Please close the back of a robot's wrist. The last motor ends flush with the wrist's rear face, and its two plugs point backward, so their wires must turn round inside your part.

All sizes are from the wrist's tilting axis. The rear face is 30 mm behind it, about 60 mm wide and 64 mm high with rounded corners. It has two M3 threads on the centre line, 21 mm above and below. The wrist tilts 120 degrees each way between cheeks 65 mm apart. Behind it lies a rubber stop with a hollow of 50.3 mm radius about the axis, which must not be touched. The wires reach 45 mm behind the axis. Dry indoor use; 1,500 a year.

The wires ask for depth and the rubber hollow limits it. The cap is 19 mm deep and ends 49 mm behind the axis. A plain box of that depth would strike the hollow with its corners, so the cap narrows from 60 × 62 mm at the rim to 46 × 12 mm at the back. Its furthest edge is then √(49² + 6²) = 49.4 mm from the axis, 0.9 mm clear.

A 2 mm wall leaves 17 mm inside for the plugs' wires. The 60 mm width keeps 2.5 mm to each cheek.

This rounded shell is moulded in PC-ABS, and its taper serves as draft. The two screws sit in wells that stand on the wrist's rear face, so no head rises into the gap as the wrist tilts.

CAD program (build123d, mm):

```python
"""Wrist cap."""

import math
from build123d import *

LEFT = (0, 1, 0)
BEHIND = (-1, 0, 0)
SMALL_COVER_WALL = 2
CLEARANCE = {2.5: 2.9, 3: 3.4, 4: 4.5, 5: 5.5, 8: 9}
HEAD = {2.5: 4.5, 3: 5.5, 4: 7, 5: 8.5, 8: 13}  # ISO 4762


def polar(r, angle, centre=(0, 0)):
    return centre[0] + r * math.cos(math.radians(angle)), centre[1] + r * math.sin(math.radians(angle))


WRIST_HALF = 31
WRIST_REAR = -30
WRIST_CAP = 19
WRIST_CAP_SCREWS = [(0, 21), (0, -21)]


def spot(out, u, v, w):
    """The point at w along the axis of out, and at u, v on the other two axes."""
    return Vector(w, u, v) if out[0] else Vector(u, w, v) if out[1] else Vector(u, v, w)


def arcs(outline, inset=0):
    """Start, middle and end of each arc of an outline."""
    normals = []
    for (u, v, r), (u2, v2, r2) in zip(outline, outline[1:] + outline[:1]):
        normals.append(math.degrees(math.atan2(v2 - v, u2 - u) - math.acos((r - r2) / math.hypot(u2 - u, v2 - v))))
    found = []
    for (u, v, r), first, last in zip(outline, normals[-1:] + normals, normals):
        sweep_angle = (last - first) % 360 if r > 0 else -((first - last) % 360)
        found.append([polar(r - inset, first + sweep_angle * part, (u, v)) for part in (0, 0.5, 1)])
    return found


def contour(outline, out, w, inset=0):
    points = [[spot(out, u, v, w) for u, v in arc] for arc in arcs(outline, inset)]
    edges = []
    for arc, following in zip(points, points[1:] + points[:1]):
        edges += [Edge.make_three_point_arc(*arc), Edge.make_line(arc[2], following[0])]
    return Wire(edges)


def oblong(u0, u1, v0, v1, r):
    return [(u0 + r, v0 + r, r), (u1 - r, v0 + r, r), (u1 - r, v1 - r, r), (u0 + r, v1 - r, r)]


def rod(d, at, low, high, out=LEFT, top_d=None):
    plane = Plane(spot(out, *at, low), z_dir=spot(out, 0, 0, high - low))
    return Solid.make_cone(d / 2, top_d / 2, abs(high - low), plane) if top_d else Solid.make_cylinder(d / 2, abs(high - low), plane)


def turned(profile):
    """A body of revolution about z, from (diameter, z) corners."""
    return Solid.revolve(Face(Wire.make_polygon([(d / 2, 0, z) for d, z in profile])), 360, Axis.Z)


def screw_well(at, out, seat, wall, screw):
    """The recess for a cover's screw with its hole, and the cup round them that stands on the seat."""
    way, d = sum(out), HEAD[screw] + 0.9
    recess = turned([(0, -0.5), (CLEARANCE[screw], -0.5), (CLEARANCE[screw] + 0.1, wall), (d, wall), (d + 1.4, wall + 40), (0, wall + 40)])
    return Plane(spot(out, *at, seat), z_dir=out).location * recess, rod(d + 3, at, seat, seat + 40 * way, out, d + 4.4)


def dish(rim, face, out, seam, depth, wall, screws):
    """Outside and room of a cover that rises from its rim and rolls over into a flat face. screws: (u, v, level of the seat)."""

    def shape(low, high, rim_inset, face_inset):
        sections = []
        for rise, draw in ((0, 0), (0.36, 0.09), (0.65, 0.29), (0.86, 0.59), (1, 1)):
            outline = [tuple(a + (b - a) * draw for a, b in zip(*pair)) for pair in zip(rim, face)]
            sections.append(contour(outline, out, seam + sum(out) * (low + (high - low) * rise), rim_inset + (face_inset - rim_inset) * draw))
        return Solid.make_loft(sections)

    recesses, cups = zip(*[screw_well((u, v), out, seat, wall, 3) for u, v, seat in screws])
    return shape(0, depth, 0, 0).cut(*recesses), shape(-0.5, depth - wall, wall, 0.4 * wall).cut(*cups)


def shell(outside, room, outline=None):
    with BuildPart() as cover:
        add(outside)
        if outline:
            add(outline, mode=Mode.INTERSECT)
        add(room, mode=Mode.SUBTRACT)
    return cover.part


def wrist_cap_forms():
    rim, face = oblong(1 - WRIST_HALF, WRIST_HALF - 1, -WRIST_HALF, WRIST_HALF, 14), oblong(-23, 23, -6, 6, 5)
    return dish(rim, face, BEHIND, WRIST_REAR, WRIST_CAP, SMALL_COVER_WALL, [(*at, WRIST_REAR) for at in WRIST_CAP_SCREWS])


result = shell(*wrist_cap_forms())
```
